A wire lifts two swinging arms by turning the tube they sit on; this part joins wire and tube. Angles run from ahead toward up, with the arms 20 degrees above their lowest position.

1. Tube: 17.46 mm across, with a flat 8 mm from its axis, facing 97 degrees.
2. Wire: 1.5 mm, with a 4 mm cross nipple at its end. It arrives from behind and wraps the underside to -20 degrees.
3. The wire pulls 90 N, at most 150 N. The tube must be turned with at least 1.5 N m, and 65 degrees of swing may use at most 28 mm of wire.
4. Fixed pins beside it leave a space 24.5 mm in radius.
5. A 5 mm stop pin at 135 degrees, radius 17 mm, points to the neighbouring plate and runs in its slot.
6. Along the tube no more than 16 mm is free.
7. Paint and water; 100 a year.

Torque and stroke pull against each other. With the wire at 22.75 mm radius, 90 N gives 2.0 N m, and 65 degrees takes 25.8 mm of wire, so both needs are met. That makes the drum 48 mm across with a groove 2 mm deep and 2 mm wide. The fixed pins then stand 0.5 mm off its rim, too close for the slack wire to jump out.

It is turned from 6061-T6 bar: an 8 mm disc with a 28 mm hub, 16 mm long in all. The nipple's 4.2 mm hole cuts into the groove at -20 degrees, so that the wire can be changed without a clamp; a 4 mm hole would leave the nipple no play. The wire leaves the nipple sideways, and the 3 mm of disc beside the groove would bar it. So a slot 2 mm wide and 3 mm deep in the disc's face on the hub's side runs from the hole out through the rim and opens into the groove. The nipple goes in with its wire pointing outward; laid round the groove, the wire is then out of line with the slot. The 5 mm hole at 135 degrees holds the stop pin by press fit.

An M4 set screw through the hub bears on the tube's flat, which fixes the drum's angle as well as its place. Tumbling takes the burrs off, which would fray the wire, and the aluminium stays bare.

The part in CadQuery (millimetres):

```python
"""Lift drum."""

import math
import cadquery as cq

TUBE_D = 17.462
DRUM_D = 48
DRUM_T = 8
DRUM_GROOVE = 2
DRUM_HUB = 28
DRUM_L = 16
NIPPLE = (-20, 21, 4.2)  # the hole gives the 4 mm nipple 0.2 of play
NIPPLE_SLOT = 2
STOP_R = 17
STOP_PIN = 5
STOP_ANGLE = 135
DISC_DROOP = 7


def turned_by(angle, length=1):
    return length * math.cos(math.radians(angle)), length * math.sin(math.radians(angle))


def spun(*corners):
    """A body of revolution about Z from corners (radius, z)."""
    return cq.Workplane("XZ").polyline(corners).close().revolve(360, (0, 0, 0), (0, 1, 0))


r, bore = DRUM_D / 2, TUBE_D / 2 + 0.02
drum = spun((bore, 0), (r, 0), (r, 3), (r - DRUM_GROOVE, 3), (r - DRUM_GROOVE, 5), (r, 5), (r, DRUM_T), (DRUM_HUB / 2, DRUM_T), (DRUM_HUB / 2, DRUM_L), (bore, DRUM_L))

stop_hole = cq.Workplane("XY").center(*turned_by(STOP_ANGLE, STOP_R)).circle(STOP_PIN / 2).extrude(DRUM_L)
# takes the wire's nipple
nipple_hole = cq.Workplane("XY").center(*turned_by(*NIPPLE[:2])).circle(NIPPLE[2] / 2).extrude(DRUM_L)
# lets the wire in with its nipple, from the hub's side to the middle of the groove
nipple_slot = (
    cq.Workplane("XY")
    .box(DRUM_D / 2, NIPPLE_SLOT, DRUM_T / 2, centered=(False, True, False))
    .translate((NIPPLE[1], 0, DRUM_T / 2))
    .rotate((0, 0, 0), (0, 0, 1), NIPPLE[0])
)
hub_hole = (
    cq.Workplane("XZ", origin=(0, 0, (DRUM_T + DRUM_L) / 2))
    .circle(2)
    .extrude(-DRUM_HUB)
    .rotate((0, 0, 0), (0, 0, 1), DISC_DROOP)
)

result = drum.cut(stop_hole).cut(nipple_hole).cut(nipple_slot).cut(hub_hole)
```
